- Supports a cable chain and loose cables behind a robot's moving bridge.
- Datum: the chain's fixed end along the bridge, and the bridge's rear face.
- The rear face has M5 threads at -840, -400, 40 and 440 mm. The chain's base lies 22 mm below them.
- The chain is 56 mm wide, with its middle 48 mm from the face. Two M4 screws, 28 mm apart, hold its fixed end. Its bend travels as far as -831 mm.
- Five cables and tubes, up to 9 mm thick, lie outside the chain, and three thin sensor leads lie between it and the bridge. The thickest cable runs on to about 590 mm.
- Two M4 earth terminals are needed near the left end. The bridge is earthed through them and the tray.
- The bridge speeds up and brakes at 5 m/s², across the tray. Chain and cables weigh about 4 kg.
- 24 a year.

Chain and cables need one long shelf with an edge, and folded sheet gives both in one piece. Two-millimetre DC01 is laser-cut with all its holes, bent twice and powder coated.

The floor is 136 mm wide. The chain takes it up to 76 mm from the bridge, and the remaining 58 mm hold the five outer cables side by side. A 16 mm lip keeps them in when the bridge brakes, and stiffens the free edge. The flange against the bridge is 32 mm high and takes the four M5 screws.

The lip alone would not keep the loose cables out of the chain's track. At 5 m/s² they slide wherever friction is below about 0.5, and the chain's bend could then roll over them. So they are tied down on both sides of the track, with cable ties 3.6 mm wide. The floor has pairs of slots for these, 5 mm long and 2 mm wide, every 200 mm from -830 to 570 mm: 10 and 17 mm from the bridge for the sensor leads, and 84 and 124 mm from it for the outer cables. Side by side the five outer cables take 32 mm, and there are 38 mm between their slots.

The tray runs from -880 to 590 mm, so the chain's bend always has floor under it.

Two millimetres is too thin for M4 threads. The chain's end gets pressed-in nuts, and the earth terminals get pressed-in studs, which are masked from the coating. The coat and the bridge's anodising would also part the tray from the bridge, so round the screw hole at -840 mm the flange's back is masked and the bridge is scraped bare, and a toothed washer goes between them.

The model, in CadQuery:

```python
"""Y chain tray. It also carries the cables along the bridge."""

import cadquery as cq

SIDES = (-1, 1)
CLEAR = {3: 3.4, 4: 4.5, 5: 5.5, 6: 6.6, 8: 9}
EDGE_BREAK = 0.3  # filed at the bench before coating, as the sheet fits neither the tumbler nor the mill
CLINCH = {3: (4.2, 6.3, 1.5), 4: (5.4, 7.9, 2), 6: (8.75, 11, 4)}  # self-clinching nuts: hole, body, height
STUD_D = 4  # hole of a flush clinch stud M4
CHAIN_SCREW = 14
TRAY_IN, TRAY_OUT, TRAY_CHAIN_Y, TRAY_SCREW_Z = 32, 16, 48, 24
Y_TRAY = ((-880, 590), 136, (-840, -400, 40, 440), 5)
SHEET_T = 2
TRAY_EARTH = [(-855, 35), (-855, 62)]
TIE_SLOT = (5, 2)  # for cable ties 3.6 wide
TRAY_TIES = [(x, y) for x in range(-830, 571, 200) for y in (10, 17, 84, 124)]  # a pair on each side of the chain's track


def folded(ends, width, t=SHEET_T):
    """The bent sheet, with an inner bend radius of its thickness."""
    return (
        cq.Workplane("YZ", origin=(ends[0], 0, 0))
        .polyline([
            (0, 0), (width, 0), (width, TRAY_OUT), (width - t, TRAY_OUT),
            (width - t, t), (t, t), (t, TRAY_IN), (0, TRAY_IN),
        ])
        .close()
        .extrude(ends[1] - ends[0])
        .edges("|X").edges(">>Z[1]").fillet(t)
        .edges("|X").edges("<Z").fillet(2 * t)
    )


def chain_tray(ends, width, screws, m, studs=(), ties=()):
    """From the chain's fixed end."""
    t = SHEET_T
    length = ends[1] - ends[0]
    tray = (
        folded(ends, width)
        .edges()
        .filter(lambda edge: abs(edge.Length() - t) > 0.01)
        .filter(lambda edge: edge.Length() < length - 1 or edge.Center().z > TRAY_OUT - t)
        .chamfer(EDGE_BREAK)
    )
    screw_holes = (
        cq.Workplane("XZ")
        .pushPoints([(x, TRAY_SCREW_Z) for x in screws])
        .circle(CLEAR[m] / 2)
        .extrude(-t)
    )
    chain_holes = (
        cq.Workplane("XY")
        .pushPoints([(0, TRAY_CHAIN_Y + s * CHAIN_SCREW) for s in SIDES])
        .circle(CLINCH[4][0] / 2)
        .extrude(t)
    )
    tray = tray.cut(screw_holes).cut(chain_holes)
    if studs:
        tray = tray.cut(cq.Workplane("XY").pushPoints(studs).circle(STUD_D / 2).extrude(t))
    if ties:
        tray = tray.cut(cq.Workplane("XY").pushPoints(ties).rect(*TIE_SLOT).extrude(t))
    return tray


result = chain_tray(*Y_TRAY, TRAY_EARTH, TRAY_TIES)
```
